This covers the front half of a robot's telescoping chassis; 30 a year, painted, rainproof from above except at its openings. Datum: floor, centre plane, and the seam to the rear cover; y runs forward.

- Deck 283 mm up; the next cover begins at y 311.
- M4 threads in the frame's sides, x ±194: y 238 at height 245, y 236 at 224, with 3 mm rubber washers.
- Pads at x ±153, y 178, and a lip from y 299 forward, support the deck at height 280.
- The rear half slides underneath, top at 278.8, sides at x ±194 up to height 274.
- A cylinder 48 mm wide swings through the deck from y 32 forward.
- Frame lugs and the box's underside pass through it at y 221 to 291, out to x ±172.
- Wheel bearings stick out of the sides at y 216 to 278, up to height 164. Turning parts begin at x 208.

It must lift off upward.

A shell this size, at this number, is vacuum-formed from ABS on one simple tool; an injection mould would never pay. The tool asks for draft and rounded edges: the sides lean out 1.5° and the long edges have a radius of 12. At 3 mm thick, the sides stand 198 out at the deck and 201.5 at the foot, between the sliding rear half and the wheel parts.

The router then cuts the openings. A slot 64 wide gives the cylinder 8 mm on each side. In front of it an opening out to ±184, from y 203 to 298, clears lugs and box. The 12 mm strip left ahead of it is weak, and rests on the lip.

The sides reach down to 150 over the slide, then step up to 207 above the bearings, so that the cover lifts straight off. Four M4 screws hold it through the sides, where the rubber washers take up the forming tolerance.

The part in FreeCAD (millimetres):

```python
"""Front cover."""

import math
import FreeCAD as App
import Part
from FreeCAD import Vector

WALL = 3  # plastic covers
CLEAR = {3: 3.4, 4: 4.5, 5: 5.5, 6: 6.6, 10: 11}
COVER_X, COVER_TOP, COVER_LOW, COVER_DRAFT, COVER_R, SEAM = 198, 283, 150, 1.5, 12, 1
NOSE_Y, NOSE_SEAM_Y = 357, 310
NOSE_LOW = 222
SLOT_X = 32
OPENING_X = 184
OPENING_Y = (203, 298)
TRIM_R = 7
FRONT_ARCH = [(148, COVER_LOW, 8), (172, 198, 20), (192, 207, 20), (274, 207, 12), (300, NOSE_LOW, 8)]
SIDE_SCREWS = ((238, 245), (236, 224))
BOX_X = 225
SIDES = (1, -1)


def tan(a):
    return math.tan(math.radians(a))


def outline(place, *corners):
    """A polygon; a corner's third number is its radius. place turns its two coordinates into a point."""
    points = [place(c[0], c[1]) for c in corners]
    bends = []
    for i, corner in enumerate(corners):
        p = points[i]
        if len(corner) < 3:
            bends.append((p,))
            continue
        r = corner[2]
        back = (points[i - 1] - p).normalize()
        ahead = (points[(i + 1) % len(points)] - p).normalize()
        half = back.getAngle(ahead) / 2
        inward = (back + ahead).normalize()
        first = p + back * (r / math.tan(half))
        middle = p + inward * (r / math.sin(half) - r)
        last = p + ahead * (r / math.tan(half))
        bends.append((first, middle, last))
    edges = []
    for i, bend in enumerate(bends):
        edges.append(Part.LineSegment(bends[i - 1][-1], bend[0]).toShape())
        if len(bend) == 3:
            edges.append(Part.Arc(*bend).toShape())
    return Part.Face(Part.Wire(edges))


def both_sides(*corners):
    """The corners of a right half, then their mirror images."""
    return [*corners, *[(-c[0], *c[1:]) for c in reversed(corners)]]


def cover_side(z, wall=0):
    """How far out the covers' side lies at this height."""
    return COVER_X - wall + (COVER_TOP - z) * tan(COVER_DRAFT)


def front_body(start=SEAM, end=NOSE_SEAM_Y, low=COVER_LOW, wall=0):
    """The front cover as a solid from start to end, or with wall its inside."""
    top = COVER_TOP - wall
    section = outline(
        lambda x, z: Vector(x, start, z),
        *both_sides((cover_side(low, wall), low), (cover_side(top, wall), top, COVER_R - wall)),
    )
    return section.extrude(Vector(0, end - start, 0))


def front_arch():
    """What is cut from the front cover's sides, in Y and Z."""
    far, low = NOSE_Y + 40, COVER_LOW - 30
    return outline(
        lambda y, z: Vector(-BOX_X, y, z),
        *FRONT_ARCH,
        (far, NOSE_LOW),
        (far, low),
        (FRONT_ARCH[0][0] - 30, low),
        (FRONT_ARCH[0][0] - 30, COVER_LOW),
    )


def front_opening():
    """What is cut from the front cover's deck: the cylinder's slot, and the opening for the frame's lugs and the box's underside."""
    back, front = OPENING_Y
    return outline(
        lambda x, y: Vector(x, y, COVER_TOP),
        *both_sides((SLOT_X, -20), (SLOT_X, back, 2), (OPENING_X, back, TRIM_R), (OPENING_X, front, TRIM_R)),
    )


def make_front_cover():
    cover = front_body()
    cover = cover.cut(front_body(-5, NOSE_SEAM_Y + 5, COVER_LOW - 5, WALL))
    cover = cover.cut(front_arch().extrude(Vector(2 * BOX_X, 0, 0)))
    cover = cover.cut(front_opening().extrude(Vector(0, 0, -2 * WALL)))
    for s in SIDES:
        for y, z in SIDE_SCREWS:
            start = Vector(s * (COVER_X + 2 * WALL), y, z)
            cover = cover.cut(Part.makeCylinder(CLEAR[4] / 2, 4 * WALL, start, Vector(-s, 0, 0)))
    return cover.removeSplitter()


result = make_front_cover()
Part.show(result)
```
